Spilt saline must not run down a cart's mast into the electronics. A seal is needed where the mast passes through a panel, at two heights.

- Mast: 120 × 160 mm outside, corners of 30 mm radius, painted.
- Upper panel: level, its opening 1 mm larger than the mast all round.
- Lower panel: sloped 2 degrees, its opening 4 mm larger all round. Behind the mast there, a casting's wall leaves about 16 mm of room.
- Both panels are painted plastic, and the seal lies on top of them.
- It goes on over the mast's end, before the parts above.
- Wiped with disinfectant; no load.
- 100 a year, all alike.

One flat ring of soft rubber does both places. It is laser-cut from 2 mm EPDM sheet, which resists water and disinfectant and needs no mould.

The opening is 0.4 mm smaller than the mast on every side, 119.2 × 159.2, so the ring stretches on and grips the mast's corners. Along the flat sides, 60 and 100 mm long, a stretched ring touches but does not press, so by its grip alone it would let saline creep through there. When the ring is bonded down, a 3 mm bead of an elastic adhesive that holds on EPDM and paint is therefore also run all round the mast, on top of the ring's inner edge. This is done before the parts above go on, while the lower ring can still be reached. Sheet this thin bends to the 2 degree slope of the lower panel.

The ring reaches 12 mm beyond the mast. Over the lower panel's 4 mm gap that still leaves 8 mm to bond down, and over the upper one 11. It also stays about 4 mm clear of the casting behind the mast. The corners follow the mast's, with a 42 mm radius outside, so the bonded strip is equally wide all round.

CAD program (OpenSCAD, mm):

```openscad
// Mast collar. It grips the mast's corners and is bonded down round the opening of the upper or the lower panel; a bead of elastic adhesive on its inner edge seals it to the mast

$fn = 180;

MAST_COLLAR = [12, 2];
COLLAR_BITE = 0.4;
MAST = [120, 160, 4, 30];
eps = 0.01;

module mast_outline(more = 0) {
    offset(r = MAST[3] + more)
        square([MAST[0] - 2 * MAST[3], MAST[1] - 2 * MAST[3]], center = true);
}

difference() {
    linear_extrude(height = MAST_COLLAR[1])
        mast_outline(MAST_COLLAR[0]);
    translate([0, 0, -eps])
        linear_extrude(height = MAST_COLLAR[1] + 2 * eps)
            mast_outline(-COLLAR_BITE);
}
```
